A cast cap closes the motor end of a robot's shoulder drum. Between the two faces goes a seal against dust and splashes (IP54).

- Datum: drum axis.
- Drum face: outer radius 80 mm, inner 73.5 mm.
- Cap rim: outer radius 80 mm, 4.5 mm wide. Drum and cap both have round bosses of 8 mm radius at the screws.
- Four M5 screws on a 144 mm circle, 90° apart.
- Gap between the faces when tightened: 0.8 mm.
- The cap comes off for motor service, and the seal is to be used again.
- Traces of grease and oil are likely.
- Both castings are painted, and nothing should bulge out at the joint.
- 300 a year.

Grease decides the rubber: nitrile stands it. A 1 mm sheet pressed to 0.8 mm is squeezed by 20%, which takes up small unevenness in the faces and lets the seal recover for the next closing.

The ring follows the cap's narrow rim, from radius 75.5 to 79 mm. It stands 1 mm back from the outside, which hides the squeezed edge. Rubber keeps its volume, so the 3.5 mm strip grows to 3.5 / 0.8 = 4.4 mm wide, about 0.45 mm each way; the rest of the setback is room for the ears, where the rubber closes on the screw and more of it goes outward. A setback of only 0.3 mm would leave a 4.2 mm strip, which spreads by about 0.5 mm each way and bulges some 0.2 mm out of the joint.

The screws sit at radius 72 mm, inside that ring. At each one the gasket reaches inward with an ear of 6.5 mm radius round a 5.5 mm hole. The ear keeps the cap's boss from being pulled down on bare metal, and the screws hold the ring in place while the cap goes on.

The outline is cut from sheet by laser, since 300 a year do not need a moulding tool.

CAD program (FreeCAD, mm):

```python
"""J2 cap gasket."""

import math
import FreeCAD as App
import Part
from FreeCAD import Vector

SEAL_T, SEAL_INSET = 1, 1  # the covers' nitrile gaskets: as cut, and how far they stand back
M5_CLEAR, M5_SINK = 5.5, 10


def polar(r, angle):
    return r * math.cos(math.radians(angle)), r * math.sin(math.radians(angle))


def ring(d, n):
    return [polar(d / 2, 360 * k / n) for k in range(n)]


DRUM_R = 80
J2_CAP_BOLTS = ring(144, 4)
CAP_WALL = 4.5


def gasket(outer, opening, bolts, ear):
    """A cover's gasket; it reaches in round each screw."""
    ears, holes = [], []
    for x, y in bolts:
        # Each ear's seam points outward, where the ring swallows it
        turn = App.Rotation(Vector(0, 0, 1), math.degrees(math.atan2(y, x)))
        lug = disc(ear)
        lug.Placement = App.Placement(Vector(x, y, 0), turn)
        ears.append(lug)
        holes.append(disc(M5_CLEAR / 2).translated(Vector(x, y, 0)))
    seal = outer.cut(opening).fuse(ears).removeSplitter()
    return seal.cut(holes)


def disc(r):
    return Part.makeCylinder(r, SEAL_T)


# The ears end 0.5 inside the outer edge: circles that just touch can spoil the union
result = gasket(disc(DRUM_R - SEAL_INSET), disc(DRUM_R - CAP_WALL), J2_CAP_BOLTS, M5_SINK / 2 + 1.5)
Part.show(result)
```
